Main shell of a hand-held motor dispenser; it carries all other units. Datum: foot face and tip axis; x up, y sideways (plus is to the right, seen from the front), z forward (mm).

- Tip from the back: flange 24 x 2, collar 19.8; underside at x 2, pushed down with 62 N.
- Drive against z 13.4: 2 mm pegs at x 14.6, y ±6.5; countersunk M2-size screws at x 13.6 and 98.4. Its 3 mm guide rods end at x 103, y ±6, z 7.3, and need a stop there.
- Battery 91 x 21.2 x 10.7, centred at x 58, base z 15; contact holes 2 mm at x 110.3, y ±5.3; hole for the thermistor's leads 2 mm at x 106, y -10.1. Snap cover from x 9 to 115.
- Control face through x 160, z 30, leaning back 11° toward the top: display centred 15 above that point, four keys 19.8 below. Board 6.5 behind; screws y ±10.2 at 35 above and 4.8 below, y ±6.2 at 31 below.
- Rear shell: seam z -0.5, foot tabs at y ±14.1, screw at x 195.
- Charging contacts: y ±13.6, z 13.8.
- Ethanol wipes; 10,000 yearly.

The shell has many seats that must agree with each other, so they all belong in one moulding. PC-ABS is tough and takes thread-forming screws, and 10,000 a year pays for the tool. Walls are 1.6 mm, with drafted bosses and ribs.

The foot is 2 mm thick, with a slot 20 mm wide. Its ledge bears on at least half of the flange's ring, about 69 mm², so 62 N presses with only 0.9 MPa. A sloping lead-in guides the flange in from the back.

One drive peg gets a 2.06 mm round hole. The other gets a slot 2.8 mm long that points at the first, so small errors in their spacing cannot jam the drive.

The battery bay's floor doubles as the drive's mounting face. Three ribs stop the pack 0.1 mm beyond its place, before it can crush the contacts. The holes in the foot's end face lie across the mould's opening, so a slide forms them. The six board-screw holes lean 11° from that opening and run 1.0 mm sideways over their 5.3 mm depth, so fixed pins would lock the part in the mould. Their pins must draw back along the holes before the part is ejected.

The model, in CadQuery:

```python
"""Front housing. The origin is the brief's, but x runs the other way: the head lies toward -x."""

import cadquery as cq
from math import hypot, radians, tan

DRAFT = 1
LEAST_DRAFT = 0.6
WALL = 1.6
SHUT_OFF = 3  # the lean of edges along which the two halves of a mould shut on each other
CORNER_R, ROOT_R = WALL / 2, WALL / 4  # inside corners between walls, and at the roots of ribs
BOSS = 4.4
PILOT = 1.6
CLEAR = 2.2
LENGTH, BACK, SEAM = 202, -19, -0.5
HALF_WIDTHS = [(-220, 18), (-145, 18), (-116, 16.6), (-104, 16.4), (-86, 18), (-55, 17.4), (20, 17.4)]
CROWNS = [(-220, 44), (-138, 50), (-128, 43), (-121, 27.2), (-104, 28.1), (-83, 29), (-55, 28.2), (20, 28.2)]
STATIONS = [*range(-206, -140, 13), *range(-134, -110, 5), *range(-107, -70, 8), *range(-64, 10, 14)]
FRONT_ARCH = [(1, 0), (0.92, 0.85), (0.92, 1), (0.85, 1.06)]  # poles of half a section, in half widths and heights
REAR_ARCH = [(1, 0), (0.98, 0.85), (1.04, 0.92), (0.7, 1.115)]
HEAD = cq.Location((-160, 0, 30), (0, -11, 0))  # the display face
HEAD_EDGE_R, HEAD_LEAN, REAR_END, SEAM_R = 1.5, 5, -10, 8
FOOT, FOOT_LOW, SLOT_R = 2, -14, 10  # side-loading seat for the tip, which has no public standard
CHEEK_LOW = -9.3  # the cheeks end before they grow too thin to fill
TAB_Y, TAB_Z = (13.5, 14.7), (-8.3, -5.3)
CHARGE_Y, CHARGE_Z, CHARGE_HEAD = 13.6, 13.8, (3, 0.8)
CHARGE_SHANK = (2.2, 2.7)
CHARGE_SEAT = 3
BEZEL_X, BEZEL, BEZEL_WIDE = -15, (32, 23.4), 1.9
KEYS_X = 19.8
WAKE_SPOT, WAKE_RING = (29.3, 10.6), (1.5, 0.25)
CASE_SCREWS = [(-98.5, -10.6, -5.5), (-98.5, 10.6, -5.5), (-195, 0, 10)]
COVER_FROM, COVER_TO, COVER_LOW, COVER_R = -115, -9, 10, 9
NOTCH_X = -5
NOTCH_Y = 9.3
NOTCH_Z = 23.5
DECK_Y, BAY_Z, FLANK_X = 13.2, 15, (-78, -36)
PACK, PACK_X = (91, 21.2, 10.7), -58  # 2 x 2 of the largest cells IEC HR03, with tabs and sleeve
CONTACT_X = -110.4
CONTACT_Y = 5.3
LEAD_HOLE = 2
THERMISTOR_AT = (-101, -9.9, BAY_Z + 1)
THERMISTOR_HOLE_X = -106
MAIN_TOP = -6.5
MAIN_PILOT = 5.3
MAIN_SCREWS = [(x, side * y) for x, y in ((-35, 10.2), (4.8, 10.2), (31, 6.2)) for side in (-1, 1)]
FRAME_TOP = BAY_Z - WALL
FRAME_SCREWS, FRAME_PEGS, PEG_D = [(-13.6, 0), (-98.4, 0)], [(-14.6, -6.5), (-14.6, 6.5)], 2
PEG_HOLE = PEG_D + 0.06
PEG_SLOT = PEG_D + 0.8
RODS = [(-6, 7.3), (6, 7.3)]
ROD_X = -103
FLANGE_D = 24
CONTACT = {"t": 0.2, "r": 2.5, "k": 0.5, "bends": [(7.2, 162), (19.5, 50)]}


def span(a, b, side):
    return sorted((side * a, side * b))


def block(xs, ys, z0, z1, draft=DRAFT):
    """A block that has the given plan at z0 and narrows toward z1."""
    lean = abs(z1 - z0) * tan(radians(draft))
    length, width = xs[1] - xs[0], ys[1] - ys[0]
    return (
        cq.Workplane("XY", origin=(sum(xs) / 2, sum(ys) / 2, z0))
        .rect(length, width)
        .workplane(offset=z1 - z0)
        .rect(length - 2 * lean, width - 2 * lean)
        .loft(ruled=True)
    )


def post(x, y, d, z0, z1, draft=0.0):
    """A round post or hole of diameter d at z0, which widens toward z1."""
    start, way, high = cq.Vector(x, y, z0), cq.Vector(0, 0, z1 - z0), abs(z1 - z0)
    if draft:
        solid = cq.Solid.makeCone(d / 2, d / 2 + high * tan(radians(draft)), high, start, way)
    else:
        solid = cq.Solid.makeCylinder(d / 2, high, start, way)
    return cq.Workplane(obj=solid)


def rod(y, z, d, x0, x1):
    """A straight one along x."""
    return cq.Workplane("YZ", origin=(x0, y, z)).circle(d / 2).extrude(x1 - x0)


def across(corners, half=40):
    """A side view with corners (x, z) or (x, z, radius), drawn out to both sides."""
    body = cq.Workplane("XZ", origin=(0, half, 0)).polyline([c[:2] for c in corners]).close().extrude(2 * half)
    for x, z, radius in (c for c in corners if len(c) == 3):
        body = body.edges(cq.selectors.NearestToPointSelector((x, 0, z))).fillet(radius)
    return body


def above(level):
    """All that lies above a level of the display face."""
    return cq.Workplane(cq.Plane(HEAD)).workplane(offset=level).rect(300, 100).extrude(60)


def edges_at(body, *spots):
    """The edges whose middles lie nearest to the spots and to their mirror images."""
    both = [cq.Vector(x, side * y, z) for x, y, z in spots for side in ((-1, 1) if y else (1,))]
    edges = body.edges().vals()
    return body.newObject([min(edges, key=lambda edge: (edge.positionAt(0.5) - spot).Length) for spot in both])


def arch(x, half, high, poles):
    return cq.Edge.makeBezier([cq.Vector(x, u * half, v * high) for u, v in poles + [(-u, v) for u, v in poles[::-1]]])


def faired(rows, x, reach=5):
    """The size at x on straight lines between rows, with the corners faired over reach."""
    straight = lambda s: next(a + (b - a) * (s - p) / (q - p) for (p, a), (q, b) in zip(rows, rows[1:]) if s <= q)
    return sum(straight(x + reach * k / 10) for k in range(-10, 11)) / 21


def foot_face(inset=WALL):
    """The foot's end in side view: square outside, drafted inside."""
    return [(-inset / WALL * (FOOT + (z - FLANGE_D / 2 - 2) * tan(radians(LEAST_DRAFT))), z) for z in (-60, 60)]


def hull(inset=0.0):
    """The whole body, inset below its skin."""
    sections = []
    for x in STATIONS:
        half, slope = faired(HALF_WIDTHS, x, 8) - inset, (faired(CROWNS, x + 1) - faired(CROWNS, x - 1)) / 2
        front = arch(x, half, faired(CROWNS, x) - inset * hypot(1, slope), FRONT_ARCH)
        rear = arch(x, half, BACK + inset, REAR_ARCH)
        sections.append(cq.Wire.assembleEdges([front, rear]))
    end = [(inset - LENGTH + abs(z) * tan(radians(lean)), SEAM + z) for z, lean in ((60, HEAD_LEAN), (0, 0), (-60, DRAFT))]
    body = cq.Workplane(obj=cq.Solid.makeLoft(sections))
    return body.intersect(across([*foot_face(inset), *end])).cut(above(-inset))


def rear_side():
    """All that lies behind the seam."""
    return across([(-220, SEAM), (REAR_END, SEAM, SEAM_R), (REAR_END + 0.7, -40), (-220, -40)])


def cover_side(grow=0.0):
    """All that lies within the cover's edge."""
    a, b, low = COVER_FROM - grow, COVER_TO + grow, COVER_LOW - grow
    return across([(a - 0.7, 50), (a, low, COVER_R + grow), (b, low, COVER_R + grow), (b + 0.7, 50)])


def bay(grow=0.0):
    """The room of cover and pack, grown into the housing's wall."""
    deck = block((-130, 10), (grow - DECK_Y, DECK_Y - grow), BAY_Z - grow, 0, -DRAFT)
    if grow:
        deck = deck.edges("|X and >Z").fillet(grow / 2)
    return cover_side(grow).cut(deck)


def key_shape(kind, grow, z):
    """An arrow key or a half-moon key, grown all round."""
    g = grow
    sides = {"arrow": [(1.2 - g, -4.4 - g), (1 - g, 0), (1.2 - g, 4.4 + g), (6.2 + g / 2, 3.4 + 0.9 * g), (10.4 + 1.3 * g, 0), (6.2 + g / 2, -3.4 - 0.9 * g)],
             "moon": [(-7.8 - 1.4 * g, 6.8 - 0.8 * g), (0, 6 - g), (7.8 + 1.4 * g, 6.8 - 0.8 * g), (0, 11.4 + g)]}[kind]
    points = [cq.Vector(x, y, z) for x, y in sides * 2]
    key = cq.Wire.assembleEdges([cq.Edge.makeThreePointArc(*points[k:k + 3]) for k in range(0, len(sides), 2)])
    return key.fillet2D(1.2 + g, key.Vertices())


def face_openings():
    """The bevelled bezel and the four key holes."""
    bezel = [
        cq.Sketch()
        .rect(BEZEL[0] + 2 * grow, BEZEL[1] + 2 * grow)
        .vertices()
        .fillet(2.3 + grow)
        .moved(cq.Location((BEZEL_X, 0, z)))
        for grow, z in ((0.3, 0.3), (-BEZEL_WIDE, -WALL - 0.1))
    ]
    openings = cq.Workplane("XY").placeSketch(*bezel).loft(ruled=True)
    for kind in ("arrow", "moon"):
        levels = [key_shape(kind, grow, z) for grow, z in ((0.15, -WALL - 0.1), (0.6, 0.3))]
        key = cq.Workplane(obj=cq.Solid.makeLoft(levels, True))
        for turn in (0, 180):
            openings = openings.union(key.rotate((0, 0, 0), (0, 0, 1), turn).translate((KEYS_X, 0, 0)))
    return cq.Workplane(obj=openings.val().moved(HEAD))


def catch_pocket():
    return block((COVER_TO - 1.5, NOTCH_X + 0.2), (0.2 - NOTCH_Y, NOTCH_Y - 0.2), 25, BAY_Z, SHUT_OFF)


def tongue_slot():
    return block((COVER_FROM - 4, COVER_FROM + 2), (-5, 5), 12, 25.6, SHUT_OFF)


cheek, middle = HALF_WIDTHS[-1][1] - WALL + 0.1, (COVER_FROM + COVER_TO) / 2

# Bosses for the main board and the case screw
x, y, z = CASE_SCREWS[2]
housing = post(x, y, BOSS, z, 26, LEAST_DRAFT).union(block((-LENGTH, x), (-0.7, 0.7), 26, z + 2, LEAST_DRAFT))
for spot in MAIN_SCREWS:
    x, y, z = (HEAD * cq.Location((*spot, MAIN_TOP + 1.5))).toTuple()[0]
    housing = housing.union(post(x, y, BOSS - 0.2, z - 2, z + 6, DRAFT).intersect(above(MAIN_TOP)))
# Walls of the battery bay and of the catch's notch
housing = housing.union(bay(WALL))
housing = housing.union(block((COVER_TO, 0), (-NOTCH_Y - WALL, NOTCH_Y + WALL), 30, NOTCH_Z - WALL))
# Pads behind the charging contacts
for side in (-1, 1):
    housing = housing.union(block((-CHARGE_SEAT, 0), span(NOTCH_Y + 1, 20, side), CHARGE_Z - 2.4, 30, -LEAST_DRAFT))
housing = housing.intersect(hull(WALL / 2))

# The skin, rounded outside and inside
along_head = cq.selectors.ParallelDirSelector(cq.Plane(HEAD).zDir)
skin = hull().cut(rear_side())
corners = skin.faces("<X").edges().filter(lambda e: abs(e.Center().y) > 10)
skin = skin.faces(along_head).edges().add(corners).fillet(HEAD_EDGE_R)
skin = skin.cut(hull(WALL))
corners = edges_at(skin, (WALL + 1 - LENGTH, HALF_WIDTHS[0][1] - WALL, 10))
skin = skin.faces(along_head).faces("<Z").edges().add(corners).fillet(CORNER_R)
housing = housing.union(skin).cut(bay())
# Rounds over and under the ledge that the cover stands on
housing = edges_at(housing, (middle, DECK_Y, COVER_LOW), (middle, cheek, COVER_LOW - WALL)).fillet(CORNER_R)
housing = housing.cut(face_openings())
housing = housing.cut(cq.Solid.makeTorus(*WAKE_RING).moved(HEAD * cq.Location((*WAKE_SPOT, 0))))

# Ribs round the pack; three of them stop it before it can crush its contacts
end, flank = PACK_X + PACK[0] / 2, PACK[1] / 2 + 0.2
housing = housing.union(block((CONTACT_X - WALL, CONTACT_X), (-8.4, 8.4), BAY_Z, BAY_Z + 4))
for y in (-8.2, 0, 8.2):
    housing = housing.union(block((CONTACT_X - WALL - 0.2, end - PACK[0] - 0.1), (y - 0.6, y + 0.6), BAY_Z, BAY_Z + 7, LEAST_DRAFT))
# Ribs behind the guide rods
for y, z in RODS:
    housing = housing.union(block((ROD_X - 1.5, ROD_X - 0.1), (y - 1.2, y + 1.2), FRAME_TOP, z + 0.3))
for side in (-1, 1):
    housing = housing.union(block((end, end + WALL), span(3.5, 10, side), BAY_Z, BAY_Z + 6))
    housing = housing.union(block(FLANK_X, span(flank, flank + WALL, side), BAY_Z, BAY_Z + 5, LEAST_DRAFT))
housing = edges_at(housing, *[(sum(FLANK_X) / 2, y, BAY_Z) for y in (flank, flank + WALL)]).fillet(ROOT_R)

# Notch and pocket for the cover's catch, and the slot for its tongue
sill = across([(-12, 20), (-12, NOTCH_Z), (0.2, NOTCH_Z, 2.2), (0.2, 20)])
housing = housing.cut(block((COVER_TO - 1, 1), (-NOTCH_Y, NOTCH_Y), 21, 32, -DRAFT).cut(sill))
housing = housing.cut(catch_pocket()).cut(tongue_slot())

# Foot: straight cheeks, the flange's square seat with its lead-in, and the slot for the barrel
room = block((REAR_END - SEAM_R, 0), (-cheek, cheek), 0.5, -25, -LEAST_DRAFT)
housing = housing.cut(room.intersect(across([*foot_face(), (-60, 0)])))
housing = housing.union(rod(0, 0, FLANGE_D, -FOOT, -1))
housing = housing.union(across([(-FOOT, 0), (-FOOT, -7), (-1.5, -12), (-1, -12), (-1, 0)], FLANGE_D / 2))
housing = housing.cut(rod(0, 0, 2 * SLOT_R, -FOOT - 1, 1))
housing = housing.cut(block((-FOOT - 1, 1), (-SLOT_R, SLOT_R), 0, -25, -2))
housing = housing.cut(across([(-12, CHEEK_LOW), (-FOOT, CHEEK_LOW), (-FOOT, FOOT_LOW + 2.5), (-1.1, FOOT_LOW), (1, FOOT_LOW), (1, -25), (-12, -25)]))
# Seats of the charging contacts, and slots for the rear housing's tabs
for side in (-1, 1):
    housing = housing.cut(rod(side * CHARGE_Y, CHARGE_Z, CHARGE_HEAD[0] + 0.1, 1, -CHARGE_HEAD[1] - 0.3))
    housing = housing.cut(rod(side * CHARGE_Y, CHARGE_Z, CHARGE_SHANK[0] - 0.08, 1, -CHARGE_SEAT - 0.1))
    housing = housing.cut(block((-FOOT, 1), span(TAB_Y[0] - 0.1, TAB_Y[1] + 0.1, side), TAB_Z[0] - 0.2, TAB_Z[1] + 0.2, 0))

# Holes for screws, the frame's pegs, contact tails and leads
housing = housing.cut(
    cq.Workplane(cq.Plane(HEAD)).workplane(offset=MAIN_TOP).pushPoints(MAIN_SCREWS).circle(PILOT / 2).extrude(MAIN_PILOT)
)
housing = housing.cut(post(*CASE_SCREWS[2][:2], PILOT - 0.2, 21, 5, LEAST_DRAFT))
leads = [(CONTACT_X + CONTACT["t"] / 2, side * CONTACT_Y) for side in (-1, 1)] + [(THERMISTOR_HOLE_X, THERMISTOR_AT[1] - 0.2)]
under_deck = cq.Workplane("XY", origin=(0, 0, 12))
housing = housing.cut(under_deck.pushPoints(leads).circle(LEAD_HOLE / 2).extrude(BAY_Z - 12, combine=False))
# One peg places the frame; the other, in a slot that points at the first, only keeps it from turning
housing = housing.cut(post(*FRAME_PEGS[0], PEG_HOLE, 12, BAY_Z))
housing = housing.cut(
    cq.Workplane("XY", origin=(*FRAME_PEGS[1], 12)).slot2D(PEG_SLOT, PEG_HOLE, 90).extrude(BAY_Z - 12)
)
housing = (
    housing.copyWorkplane(cq.Workplane("XY", origin=(0, 0, BAY_Z)))
    .pushPoints(FRAME_SCREWS)
    .cskHole(CLEAR, 4, 90, WALL + 0.1)
)

result = housing
```
